A detachable finger is kept from rotating by a slit steel pin, 5 mm nominal, and this bush receives the pin in an aluminium ram. Datum is the ram's front face, with which the bush is flush. The pin reaches 10.8 mm deep. Its two halves spring outward and bear at 8.1 to 9.5 mm depth on crowns 1.6 mm wide, with 44 N each. A hand on the needle guide adds up to 64 N across the pin, shared by the halves. The bush's centre is 5 mm from the ram's side and 14 mm from an 11 mm bush; the ram is 14 mm high there and will be bored to suit, up to 15 mm deep. The finger is changed for every patient, often by feel. Make 40 a year.

Repeated plugging would wear an aluminium bore, so the pin gets a bush of phosphor bronze, turned and reamed.

The bore is 5 mm, which squeezes the sprung halves. Pressing the bush in closes it by about 0.01 mm, which would make the pin stiffer to plug, so it is reamed to 5 mm afterwards, in the ram. One crown carries at most 44 + 32 = 76 N on 1.6 x 1.4 mm, or 34 MPa, which bronze takes easily. The length of 12 mm covers the pin's 10.8 mm with a little room at its tip.

An outside of 7.02 mm gives a wall of 1 mm and a press fit in a 7 mm bore. It leaves 1.5 mm of aluminium to the ram's side and 5 mm to the next bush.

At the mouth a 0.3 mm chamfer guides the pin in by feel. The inner end tapers slightly outside, over 0.8 mm, so that the bush starts straight when pressed.

The part in build123d (millimetres):

```python
"""Pin bush."""

from functools import cache
from build123d import *

COUPLING_PIN_D = 5
PIN_BUSH_D = 7
PIN_BUSH_L = 12
LEAD_IN = 0.3


def outline(plane, *points):
    """Sketch through points; a third figure is the radius of the arc that leads to that point."""
    with BuildSketch(plane) as sketch:
        with BuildLine():
            for a, b in zip(points, points[1:] + points[:1]):
                RadiusArc(a[:2], b[:2], b[2]) if len(b) > 2 else Line(a[:2], b[:2])
        make_face()
    return sketch.sketch


def half_section(*points):
    """Sketch of a turned piece: (radius, z)."""
    return outline(Plane.XZ, *points)


@cache
def make_pin_bush():
    """z = 0 is flush with the ram's face."""
    r, bore, end = PIN_BUSH_D / 2 + 0.01, COUPLING_PIN_D / 2, -PIN_BUSH_L
    with BuildPart() as bush:
        revolve(half_section((bore, -LEAD_IN), (bore + LEAD_IN, 0), (r, 0), (r, end + 0.8), (r - 0.3, end), (bore, end)))
    return bush.part


result = make_pin_bush()
```
